This cover closes the gear stage of a rover's wheel drive and steadies the end of the motor's shaft. Zero is the axle's axis at the cover's outer face, z outboard. The bearing block's face lies at z = -10, 36 × 22 mm, from x = -25 to 11.

Inside turn a gear of 9 mm tip radius on the axle, z = -9 to -5.6, and a pinion of 4.75 mm tip radius at x = -12.75, reaching z = -4.9 with its shim. The 3 mm motor shaft ends at z = -1.5 and runs in a bearing 8 mm outside and 3 wide. The axle's 15 mm boss passes out through the cover.

The gears push on each other with 15 N, and 33 N at peak. The wheel's spokes sweep past at z = 1, and a 19 mm felt ring rubs on the outer face.

Two 2.5 mm dowels stand 2.5 mm out of the block at (-22.5, 8.5) and (8.5, 8.5). M2 × 12 screws go in at (-12.75, ±8.7). Dusty yard; eight a year.

The shaft's bearing must line up with a motor held in another part, so this is a milled piece in 6061 aluminium. Gear room, bearing seat and dowel holes come from one set-up.

The room is 5.3 mm deep and clears both gears by 0.4 mm at their tips. That leaves 1.6 mm of wall beside the large gear.

The bearing sits in an 8.02 mm seat, bonded with the cover already on, so that it settles in line with the shaft. Behind it a 6 mm relief clears the shaft's end by 0.5 mm and leaves 1 mm of skin against dust. With a bearing on each side of the pinion, the gearhead carries less than half of the gear force.

One dowel goes in a round hole and the other in a slot, so small errors in spacing can't bind. The screw heads lie in notches 2.2 mm deep, below the passing spokes. The axle's hole is 15.6 mm, a 0.3 mm gap that the felt covers.

The model, in CadQuery:

```python
"""Gear cover. Shuts the gears in, and carries the bearing on the end of the motor's shaft."""

import cadquery as cq

M2_CLEAR = 2.4
CASE_H, CASE_X0, CASE_R = 22, -25, 1.5
CASE_X1 = CASE_H / 2
MODULE = 0.5
PINION_TEETH = 17
GEAR_TEETH = 34
MOTOR_X = -MODULE * (PINION_TEETH + GEAR_TEETH) / 2
COVER_T = 10
GEAR_DEPTH = 5.3
GEAR_ROOM = 0.4
AXLE_HOLE = 15.6
OUTER_D, OUTER_W, OUTER_RELIEF, RELIEF_DEPTH = 8, 3, 6, 0.7  # MR83-ZZ in the cover, on the motor shaft's end
OUTER_SEAT, OUTER_Z = OUTER_D + 0.02, GEAR_DEPTH - COVER_T  # its retaining compound cures with the cover on, so that it lines up with the gearhead
DOWELS, DOWEL_D, DOWEL_L, DOWEL_DEPTH, DOWEL_DRILL = ((-22.5, 8.5), (8.5, 8.5)), 2.5, 6, 3.5, 2.3
DOWEL_SLIP = DOWEL_D + 0.03
DOWEL_SLOT = 0.5
DOWEL_REACH = DOWEL_L - DOWEL_DEPTH + 0.5
COVER_SCREWS, COVER_SINK, COVER_NOTCH = ((MOTOR_X, -8.7), (MOTOR_X, 8.7)), 2.2, 4.4


def gear_room(count):
    return MODULE * (count / 2 + 1) + GEAR_ROOM


inside = cq.Workplane("XY", origin=(0, 0, -COVER_T))

cover = (
    inside.center((CASE_X0 + CASE_X1) / 2, 0)
    .rect(CASE_X1 - CASE_X0, CASE_H)
    .extrude(COVER_T)
    .edges("|Z")
    .fillet(CASE_R)
)
cover = cover.cut(inside.circle(gear_room(GEAR_TEETH)).extrude(GEAR_DEPTH))
cover = cover.cut(inside.moveTo(MOTOR_X, 0).circle(gear_room(PINION_TEETH)).extrude(GEAR_DEPTH))
cover = cover.cut(inside.circle(AXLE_HOLE / 2).extrude(COVER_T))

bearing_pocket = (
    cq.Workplane("XZ", origin=(MOTOR_X, 0, OUTER_Z))
    .polyline(
        [
            (0, 0),
            (OUTER_SEAT / 2 + 0.3, 0),
            (OUTER_SEAT / 2, 0.3),
            (OUTER_SEAT / 2, OUTER_W),
            (OUTER_RELIEF / 2, OUTER_W),
            (OUTER_RELIEF / 2, OUTER_W + RELIEF_DEPTH),
            (0, OUTER_W + RELIEF_DEPTH),
        ]
    )
    .close()
    .revolve(360, (0, 0, 0), (0, 1, 0))
)
cover = cover.cut(bearing_pocket)

for x, y in COVER_SCREWS:  # sunk, to pass under the spokes
    notch = (
        cq.Workplane("XY")
        .center(x, 1.5 * y)
        .slot2D(abs(y) + COVER_NOTCH, COVER_NOTCH, 90)
        .extrude(-COVER_SINK)
    )
    cover = cover.cut(notch)
cover = cover.cut(inside.pushPoints(COVER_SCREWS).circle(M2_CLEAR / 2).extrude(COVER_T))

cover = cover.cut(inside.moveTo(*DOWELS[0]).circle(DOWEL_SLIP / 2).extrude(DOWEL_REACH))
cover = cover.cut(inside.moveTo(*DOWELS[0]).circle(DOWEL_DRILL / 2).extrude(DOWEL_REACH + 1))
cover = cover.cut(
    inside.center(*DOWELS[1]).slot2D(DOWEL_SLOT + DOWEL_SLIP, DOWEL_SLIP).extrude(DOWEL_REACH)
)

result = cover
```
